- Holds stator, bearings and encoder of a flat servo motor that drives a belt inside a robot arm's link.
- Datum: motor axis, on the link's three mounting pads; z toward the belt.
- Pads: 20 mm across, M4 threads at radius 51, at 60, 180 and 300 degrees. The motor moves ±1.5 mm along x to tension the belt.
- Room: a well 90 mm across, down to z = -10. Beside it, where the cables leave, the link's floor is at z = -7 or lower. The rotor's pulley turns above z = 22.
- Stator, glued in: 75.96 mm outside, 50 bore, up to 20 long, lower face at z = 1. Magnets 49 mm across.
- The rotor's bell, 32 mm bore, reaches from its roof at z = 20 down to z = -2.
- Two bearings 12 x 24 x 6, lower faces at z = -5 and 9, preloaded from above by a spring washer under a 24 mm circlip.
- Encoder ring: 48 outside, 30.2 bore, on z = -6; three M2 screws at radius 20.
- Two 5 mm cables leave under the stator at 105 and 125 degrees.
- Belt load about 110 N at z = 29.5; 5,000 rpm.
- 80 a year.

Magnets and stator are only 0.5 mm apart, so stator and bearings need one common axis. Their seats all open upward, and the cup is milled from aluminium 6061-T6 with all of them cut in one set-up.

The cup is 86 mm across and 30 high, from 9 mm below the pads to 1 mm under the pulley. In the middle stands a 30 mm boss, which fits inside the rotor's bell with 1 mm to spare. The belt pulls beyond the bearings: the upper one carries 110 x 31.5 / 14 = 250 N. The bearings' outer rings slide in a 24.02 mm seat, so the spring washer can preload them.

The stator rests on a ledge 3 mm wide. Below it a ring-shaped room takes encoder and leads, which leave through two 6.5 mm holes. The ledge is cut away above them, so the cables can bend up to the windings.

Three ears, 5 mm thick, lie on the pads. Their slots give 3 mm of travel for the belt.

The part in build123d (millimetres):

```python
"""Flat motor housing. Here z = 0 is the cup's underside, 9 mm below the pads from which the brief measures."""

import math
from functools import cache
from build123d import *

def ring(radius, count, start=0, centre=(0, 0)):
    """Points evenly spaced on a circle."""
    return polar(radius, [start + 360 * k / count for k in range(count)], centre)


def polar(radius, angles, centre=(0, 0)):
    return [(centre[0] + radius * math.cos(math.radians(a)), centre[1] + radius * math.sin(math.radians(a))) for a in angles]


CLEARANCE = {2: 2.4, 3: 3.4, 4: 4.5, 5: 5.5, 6: 6.6, 8: 9, 10: 11}
LEAD_IN = 0.5
SLIP = 0.02
FLAT_D, FLAT_H, FLAT_FLOOR, FLAT_BOSS_D, FLAT_BOSS_H = 86, 30, 3, 30, 28
FLAT_LEAD_D, FLAT_LEAD_Z, FLAT_LEAD_ANGLES = 6.5, 6.5, (105, 125)  # bushed holes into the room under the stator, for its lead and the encoder's
LEAD_RELIEF_W, LEAD_RELIEF_PAST = 18, 5  # the stator's ledge is cut away over both holes, and so many degrees past them
STATOR_D = 76
STATOR_Z = 10
EARS = polar(51, (60, 180, 300))
EAR_Z = 9
EAR_H = 5
EAR_D = 13
SPINDLE_BEARING = (12, 24, 6)
SPINDLE_BEARING_Z = (4, 18)
SPINDLE_SHOULDER_D = 20.5
SPINDLE_SEAT_D = SPINDLE_BEARING[1] + SLIP
WAVE_GAP = 1
CIRCLIP_GROOVE = (25.2, 1.3)
ENCODER_SCREWS = ring(20, 3)
FLIP = Rot(180, 0, 0)
ON_BASE = (Align.CENTER, Align.CENTER, Align.MIN)


def above(z, points, frame=Pos()):
    """Places on a face that looks up."""
    return [frame * Pos(x, y, z) for x, y in points]


def below(z, points, frame=Pos()):
    """Places on a face that looks down."""
    return [frame * Pos(x, y, z) * FLIP for x, y in points]


def half_section(points, lead_in=0):
    """The outline (radius, height), listed anticlockwise, on the XZ plane, with its outside corners chamfered."""
    corners = []
    for a, b, c in zip([points[-1], *points], points, [*points[1:], points[0]]):
        into, out = Vector(b) - Vector(a), Vector(c) - Vector(b)
        size = min(lead_in, into.length / 3, out.length / 3)
        if size and b[0] and into.normalized().cross(out.normalized()).Z > 0.99:
            corners += [Vector(b) - into.normalized() * size, Vector(b) + out.normalized() * size]
        else:
            corners.append(Vector(b))
    return Plane.XZ * Face(Wire.make_polygon(corners))


def holes(places, *steps):
    """Cuts a hole at each place; steps are its (diameter, depth) corners from the mouth down."""
    wall = [(d / 2, -depth) for d, depth in steps]
    outline = [(0, 0), *wall] + ([(0, wall[-1][1])] if wall[-1][0] else [])
    with Locations(*places):
        add(Solid.revolve(half_section(outline), 360, Axis.Z), mode=Mode.SUBTRACT)


def drilled(places, d, depth):
    holes(places, (d, 0), (d, depth))


def bored(places, d, depth):
    """A seat with its lead-in."""
    holes(places, (d + 2 * LEAD_IN, 0), (d, LEAD_IN), (d, depth))


def discs(points, d):
    with BuildSketch() as outline:
        with Locations(*points):
            Circle(d / 2)
    return outline.sketch


def slots(points, width, travel, angle=0):
    with BuildSketch() as outline:
        with Locations(*points):
            SlotCenterToCenter(travel, width, rotation=angle)
    return outline.sketch


def track(points, width):
    """The outline of a groove that follows the points."""
    with BuildSketch() as outline:
        for a, b in zip(points, points[1:]):
            SlotCenterPoint((Vector(a) + Vector(b)) / 2, b, width)
    return outline.sketch


def raise_from(z, outline, height):
    extrude(Pos(0, 0, z) * outline, height, dir=(0, 0, 1))


def cut_from(z, outline, height):
    extrude(Pos(0, 0, z) * outline, height, dir=(0, 0, 1), mode=Mode.SUBTRACT)


def radial(radius, z, angles, frame=Pos()):
    """Places round a cylinder, looking outward."""
    return [frame * Rot(0, 0, a) * Pos(radius, 0, z) * Rot(0, 90, 0) for a in angles]


BEARING_TOP = SPINDLE_BEARING_Z[1] + SPINDLE_BEARING[2]
CIRCLIP_Z = BEARING_TOP + WAVE_GAP


@cache
def make_flat_motor_housing():
    """A cup for stator and encoder round a boss with both bearings; its ears are slotted to tension the belt."""
    with BuildSketch() as ears:
        Circle(FLAT_D / 2)
        for x, y in EARS:
            add(track([(0.7 * x, 0.7 * y), (x, y)], EAR_D + 3))
        fillet([v for v in ears.vertices() if Vector(v).length < FLAT_D / 2 + 0.1 and abs(v.Y) > 1], 6.5)
    first, last = FLAT_LEAD_ANGLES
    with BuildSketch() as relief:
        with BuildLine():
            middle = CenterArc((0, 0), (STATOR_D - LEAD_RELIEF_W) / 2, first - LEAD_RELIEF_PAST, last - first + 2 * LEAD_RELIEF_PAST)
        SlotArc(middle, LEAD_RELIEF_W)
    with BuildPart() as part:
        Cylinder(FLAT_D / 2, FLAT_H, align=ON_BASE)
        raise_from(EAR_Z, ears.sketch, EAR_H)
        bored(above(FLAT_H, [(0, 0)]), STATOR_D, FLAT_H - STATOR_Z)
        drilled(above(FLAT_H, [(0, 0)]), STATOR_D - 6, FLAT_H - FLAT_FLOOR)
        cut_from(FLAT_FLOOR, relief.sketch, STATOR_Z - FLAT_FLOOR)
        raise_from(FLAT_FLOOR, discs([(0, 0)], FLAT_BOSS_D), FLAT_BOSS_H - FLAT_FLOOR)
        drilled(below(0, [(0, 0)]), SPINDLE_SHOULDER_D, FLAT_BOSS_H)
        bored(above(FLAT_BOSS_H, [(0, 0)]), SPINDLE_SEAT_D, FLAT_BOSS_H - SPINDLE_BEARING_Z[0])  # two bearings 6901
        cut_from(CIRCLIP_Z, discs([(0, 0)], CIRCLIP_GROOVE[0]), CIRCLIP_GROOVE[1])
        drilled(below(0, ENCODER_SCREWS), 2, FLAT_FLOOR)
        drilled(radial(FLAT_D / 2, FLAT_LEAD_Z, FLAT_LEAD_ANGLES), FLAT_LEAD_D, 10)
        cut_from(EAR_Z, slots(EARS, CLEARANCE[4], 3), EAR_H)
    return part.part


result = make_flat_motor_housing()
```
